Under each of a quadcopter's four arms, two of them mirrored, a lid must close the motor's channel and carry the lower end of the rotor shaft. Taking the rotor axis and the arm's top face as datum (x outward, z up), the arm's underside is at z -10 and its channel is 7.7 mm wide there. The underside steps up to the arm's root at z -7.1 on a slant, which begins at x -50 on one side of the arm and at x -55 on the other, and the motor's leads run on into the root near z -5. Ahead of x -1.8 the arm's round gear housing, 17 mm across, ends at z -5.2, and a tongue 3.2 mm wide hangs 2.4 mm below that at x 7.5 to 9.5. The motor, 7 mm across, lies at z -5 from x -8.6 to -24.6, and its 1.4 W of heat must escape. Eight 2.1 mm holes in the arm's top, at x -13.3 to -27.1, let the rotor's wash in. A flanged bush, 3 mm across and 2 mm long with a 0.4 mm flange, needs its thrust face at z -7; it takes pushes on the rotor by hand. The arm has screw holes for 1.4 mm screws at (0, ±9) and (-45, 0). The yearly need is 800,000.

Two arms are mirror images of the others, so I make the cover symmetric about its length: one ABS mould then serves all 800,000.

It is a 1 mm floor, 7.46 mm wide, that drops into the channel with about 0.1 mm at each side. It ends square at x -50 to clear the slanted step on either hand, so it does not quite close the channel: a wedge up to 4.7 mm long stays open there. To close it, the end must follow the slant, with a left and a right cavity in the mould. At its outer end it rises into a cup that completes the gear housing. A notch in the cup's nose takes the arm's tongue with 0.2 mm each side, which only guides the cup on. The two screws beside the lower bush line it up with the upper one: their 1.5 mm holes leave 0.05 mm all round.

The bush presses into a 2.96 mm bore in a 5 mm boss, with the floor beneath it to take pushes. Two saddles at x -10.9 and -20.2 press the motor up into the arm. Four slots, 5 x 2.4 mm, let its cooling air out.

The two screws at the cup are countersunk and lie 0.1 mm under the face. The one near the root sits in a recess.

The model, in build123d:

```python
"""Arm cover. Closes the arm from below, clamps the motor in its cradles and holds the lower bush. The rotor's wash leaves through it."""

import math
from build123d import *

WALL = 1.0
DRAFT, ROUND_DRAFT = 0.6, 1.2  # degrees, on flat and on round walls
SMALL, LARGE = 1.4, 1.7  # tapping screws
CLEAR = {SMALL: 1.5, LARGE: 1.8}
HEAD = {SMALL: (2.7, 1.16), LARGE: (3.2, 1.41)}  # across, high
FLAT_HEAD, SUNK = 2.5, 0.1  # countersunk head of the small screw, and how far it lies under the face
ARM_HALF = 4.85
ARM_DEPTH = 10
EYE_BOTTOM = -7.1
VENT_FIRST = -13.3
VENT_PITCH = 4.6
POD_R = 8.5
POD_BORE_R = 7.4
POD_SEAM = -5.2
EAR_Y, EAR_R = 9, 1.75
BEAK_X, TONGUE_W = 10.4, 3.2
COVER_END, COVER_SCREW_X, COVER_SEAT = -50, -45, -8.7
CRADLES, CRADLE_GRIP = (-10.9, -20.2), 0.1
COVER_VENT = (2.4, 5)  # outlets under the motor
MOTOR_D = 7
MOTOR_Z = -5
BUSH_D = 3
BUSH_FLANGE = (4, 0.4)
LOWER_BUSH_Z = -7


def tan(degrees):
    return math.tan(math.radians(degrees))


def both_sides(half):
    """A symmetric outline from the half whose first coordinate is positive, listed from end to end."""
    return [*half, *[(-p[0], *p[1:]) for p in half[::-1]]]


def oblong(x0, x1, y0, y1, r=0):
    return [(x0, y0, r), (x1, y0, r), (x1, y1, r), (x0, y1, r)]


def outline(corners, inset=0.0):
    """A face through corners (x, y) or (x, y, radius), drawn inward by inset."""
    if sum(a[0] * b[1] - b[0] * a[1] for a, b in zip(corners, [*corners[1:], corners[0]])) < 0:
        corners = corners[::-1]
    spots, bends = [Vector(*c[:2]) for c in corners], []
    for k, here in enumerate(spots):
        come, go = (here - spots[k - 1]).normalized(), (spots[(k + 1) % len(spots)] - here).normalized()
        turn = math.atan2(come.cross(go).Z, come.dot(go))
        left = Vector(-come.Y - go.Y, come.X + go.X).normalized()
        here = here + left * (inset / math.cos(turn / 2))
        if len(corners[k]) > 2 and corners[k][2]:
            r = max(corners[k][2] - math.copysign(1, turn) * inset, 0.2)
            run = r * math.tan(abs(turn) / 2)
            bends.append([here - come * run, here + left * math.copysign(r / math.cos(turn / 2) - r, turn), here + go * run])
        else:
            bends.append([here])
    edges = []
    for bend, after in zip(bends, [*bends[1:], bends[0]]):
        if len(bend) > 1:
            edges.append(Edge.make_three_point_arc(*bend))
        edges.append(Edge.make_line(bend[-1], after[0]))
    return Face(Wire(edges))


def block(corners, z0, z1, draft=0.0, inset=0.0, mode=Mode.ADD, plane=Plane.XY):
    """Feature: an outline drawn from z0 to z1, narrowing by draft on the way."""
    start = plane.offset(z0) * outline(corners, inset)
    if draft:
        loft([start, plane.offset(z1) * outline(corners, inset + abs(z1 - z0) * tan(draft))], ruled=True, mode=mode)
    else:
        extrude(start, amount=abs(z1 - z0), dir=plane.z_dir * math.copysign(1, z1 - z0), mode=mode)


def across(profile, x0=-60, x1=60, mode=Mode.ADD):
    """Feature: a side profile (y, z) drawn along x."""
    block(profile, x0, x1, mode=mode, plane=Plane.YZ)


def boss(places, d, z0, z1, draft=ROUND_DRAFT, mode=Mode.ADD, plane=Plane.XY):
    """Feature: round bosses of diameter d at z0, narrowing by draft toward z1."""
    high, way = abs(z1 - z0), plane.z_dir * math.copysign(1, z1 - z0)
    with Locations(*[Plane(plane.from_local_coords((*p, z0)), z_dir=way).location for p in places]):
        if draft and high > 3:
            Cone(d / 2, d / 2 - high * tan(draft), high, align=(Align.CENTER, Align.CENTER, Align.MIN), mode=mode)
        else:
            Cylinder(d / 2, high, align=(Align.CENTER, Align.CENTER, Align.MIN), mode=mode)


def bore(places, d, z0, z1, draft=0.0, plane=Plane.XY):
    """Feature: holes of diameter d at their mouth z0."""
    boss(places, d, z0, z1, draft, Mode.SUBTRACT, plane)


def lead_in(places, d, z, way, size=0.3, plane=Plane.XY):
    """Feature: a chamfer at the mouth z of holes that run in the direction way."""
    with Locations(*[Plane(plane.from_local_coords((*p, z)), z_dir=plane.z_dir * way).location for p in places]):
        Cone(d / 2 + size, d / 2 - 0.1, size + 0.1, align=(Align.CENTER, Align.CENTER, Align.MIN), mode=Mode.SUBTRACT)


def countersink(places, z):
    """Feature: countersunk holes for the small screws, upward from the face z."""
    lead_in(places, CLEAR[SMALL], z, 1, (FLAT_HEAD - CLEAR[SMALL]) / 2 + SUNK)


OUTWARD = Plane.YZ  # sketches (y, z), drawn along +x


def vents():
    return [VENT_FIRST - k * VENT_PITCH for k in range(4)]


def tongue_notch():
    with BuildPart() as notch:
        half = TONGUE_W / 2 + 0.2
        across(both_sides([(half, POD_SEAM - 3.1), (half + 0.03, POD_SEAM - 0.7), (half + 0.7, POD_SEAM), (half + 0.7, 0)]), 6, 12)
    return notch.part


floor, half, ears = -ARM_DEPTH + WALL, ARM_HALF - WALL - 0.12, [(0, EAR_Y), (0, -EAR_Y)]
seat = LOWER_BUSH_Z - BUSH_FLANGE[1]
with BuildPart() as cover:
    boss([(0, 0)], 2 * POD_R + 0.2, POD_SEAM, -ARM_DEPTH)
    block([(2.6, -7.9), (8.2, -6.8, 6), (BEAK_X, -2.6, 7), (BEAK_X, 2.6, 7), (8.2, 6.8, 6), (2.6, 7.9)], POD_SEAM, -ARM_DEPTH, draft=DRAFT)
    boss(ears, 2 * EAR_R, POD_SEAM, -ARM_DEPTH)
    bore([(0, 0)], 2 * POD_BORE_R + 0.15, POD_SEAM, floor, ROUND_DRAFT)
    block(oblong(-20, -EAR_R + 0.05, -20, 20), -ARM_DEPTH, 0, draft=-DRAFT, mode=Mode.SUBTRACT)
    add(tongue_notch(), mode=Mode.SUBTRACT)
    # floor, vents, cradles, bush seat and screw seats
    boss([(0, 0)], 2 * POD_BORE_R + 0.1, -ARM_DEPTH, floor)
    block(oblong(COVER_END, 0, -half, half), -ARM_DEPTH, floor)
    block(oblong(COVER_END, COVER_END + WALL, -half, half), floor, EYE_BOTTOM - 0.2)
    with BuildSketch(Plane.XY.offset(-ARM_DEPTH)):
        with Locations(*[(x, 0) for x in vents()]):
            SlotOverall(COVER_VENT[1], COVER_VENT[0], rotation=90)
    extrude(amount=WALL, mode=Mode.SUBTRACT)
    with BuildPart() as cradles:
        for x in CRADLES:
            block(oblong(x - 0.5, x + 0.5, -half, half), floor, MOTOR_Z - 1.8)
        bore([(0, MOTOR_Z)], MOTOR_D - CRADLE_GRIP / 2, -30, 0, plane=OUTWARD)
    boss([(0, 0)], BUSH_D + 2, floor, seat)
    bore([(0, 0)], BUSH_D - 0.04, seat, floor)
    lead_in([(0, 0)], BUSH_D - 0.04, seat, -1, 0.15)
    boss([(COVER_SCREW_X, 0)], HEAD[SMALL][0] + 2.2, floor, COVER_SEAT + 1)
    bore([(COVER_SCREW_X, 0)], HEAD[SMALL][0] + 0.3, -ARM_DEPTH, COVER_SEAT)
    bore([(COVER_SCREW_X, 0), *ears], CLEAR[SMALL], -ARM_DEPTH, POD_SEAM)
    countersink(ears, -ARM_DEPTH)

result = cover.part
```
